Inside a rail shuttle, up to ten leads of 3 to 9 mm, 48 mm wide when laid side by side, run along each side beam and need carrying; they come in over the inner edge and leave at both ends. The beam's inner face is flat from 178 mm above the floor and has M4 threads 182 mm up, at mid-length and 280 mm to each side of it. Cross tubes 40 mm wide, fillet-welded to that face 110 mm to each side of mid-length, pass overhead 190 mm up, equipment slides in beneath up to 153 mm, and plates close the way 420 mm from mid-length. It is dry in there, but the car shakes over rail joints; 120 a year.

Leads want a smooth floor with two sides, so this is a folded channel of 1.5 mm galvanised sheet, which needs no paint.

It is 64 mm wide outside and 61 mm inside, enough for ten leads in one layer with some room to spare. The wall on the beam rises to 189.5 mm, because the screws at 182 mm need metal above them. That leaves only 0.5 mm under the cross tubes, and a weld there, some 4 mm high, would hold a wall with a straight top off the beam. So the wall's top has a notch 60 mm wide and 6 mm deep under each tube, 110 mm to each side of mid-length, which clears the weld by 2.5 mm. The inner wall stops at 174 mm. That leaves 16 mm under the cross tubes for leads to come in over it. A bare cut edge there would wear those leads as the car shakes, so a push-on rubber edging for 1.5 mm sheet goes over the wall's top and ends before leads are laid; it adds about 2 mm, and the 14 mm left still let the thickest lead, 9 mm, pass.

The floor is 640 mm long, and its ends are turned down. A lead then leaves over a rounded bend instead of a cut edge, which would wear its sheath as the car shakes. The turned ends reach down to 155.5 mm, still clear of the equipment below.

The model, in build123d:

```python
"""Cable trough. y = 0 is the beam's face. The floor's ends are turned down, so that the leads leave over a bend."""

import math
from build123d import *

LINER_T = 1.5
CLEAR = {3: 3.4, 4: 4.5, 5: 5.5, 6: 6.6, 8: 9, 10: 11, 12: 13.5}  # ISO 273 clearance holes
TROUGH_L, TROUGH_W, TROUGH_Z, TROUGH_LIP, TROUGH_SCREW_X, TROUGH_SCREW_Z = 640, 64, 162, 5, (-280, 0, 280), 182
TROUGH_NOTCH_X, TROUGH_NOTCH = (-110, 110), (60, 6)  # clear the welds of the cross tubes: width, depth
X, Y, Z = Vector(1, 0, 0), Vector(0, 1, 0), Vector(0, 0, 1)
BOTH = (-1, 1)
BASE = (Align.CENTER, Align.CENTER, Align.MIN)


def cut_holes(plane, points, d, depth):
    """Holes from the plane into the piece. Threads are drawn at their major diameter."""
    with BuildSketch(plane) as holes:
        with Locations(*points):
            Circle(d / 2)
    extrude(holes.sketch, -depth, mode=Mode.SUBTRACT)


def outline(points, plane=Plane.XY):
    """A polygon; a third number rounds that corner."""
    with BuildSketch(plane) as shape:
        Polygon(*[p[:2] for p in points], align=None)
        for x, y, r in [p for p in points if len(p) > 2]:
            fillet(shape.vertices().sort_by_distance((x, y, 0))[0], r)
    return shape.sketch


def edge(middle, out, up):
    """A sheet's edge: its middle on the underside, the way out of the sheet, and the way through it."""
    return Plane(middle, x_dir=out.cross(up), z_dir=up)


def flange(at, width, angle, leg, t, flare=(0, 0)):
    """Bends a leg onto a sheet's edge, inside radius one thickness. Gives the leg's free edge."""
    hinge = Axis(at.origin + at.z_dir * (2 * t if angle > 0 else -t), at.x_dir * math.copysign(1, angle))
    with BuildSketch(Plane(at.origin + at.z_dir * t / 2, x_dir=at.x_dir, z_dir=at.y_dir)) as section:
        Rectangle(width, t)
    revolve(section.sketch, hinge, abs(angle))
    spin = Axis((0, 0, 0), hinge.direction)
    root = Plane(hinge.position + (at.origin - hinge.position).rotate(spin, abs(angle)), x_dir=at.x_dir, z_dir=at.z_dir.rotate(spin, abs(angle)))
    extrude(outline([(-width / 2, 0), (width / 2, 0), (width / 2 + flare[1], leg), (-width / 2 - flare[0], leg)], root), t, dir=root.z_dir)
    return Plane(root.origin + root.y_dir * leg, x_dir=root.x_dir, z_dir=root.z_dir)


t = LINER_T
with BuildPart() as trough:
    with Locations((0, TROUGH_W / 2, TROUGH_Z)):
        Box(TROUGH_L, TROUGH_W - 4 * t, t, align=BASE)
    rim = flange(edge((0, 2 * t, TROUGH_Z), -Y, Z), TROUGH_L, 90, 24.5, t)
    flange(edge((0, TROUGH_W - 2 * t, TROUGH_Z), Y, Z), TROUGH_L, 90, 9, t)  # a push-on rubber edging goes over its top and ends
    for s in BOTH:
        flange(edge((s * TROUGH_L / 2, TROUGH_W / 2, TROUGH_Z), s * X, Z), TROUGH_W - 5 * t, -90, TROUGH_LIP, t)
    cut_holes(Plane.XZ, [(x, TROUGH_SCREW_Z) for x in TROUGH_SCREW_X], CLEAR[4], t)
    with Locations(*[(x, 0, rim.origin.Z) for x in TROUGH_NOTCH_X]):
        Box(TROUGH_NOTCH[0], 4 * t, 2 * TROUGH_NOTCH[1], mode=Mode.SUBTRACT)

result = trough.part
```
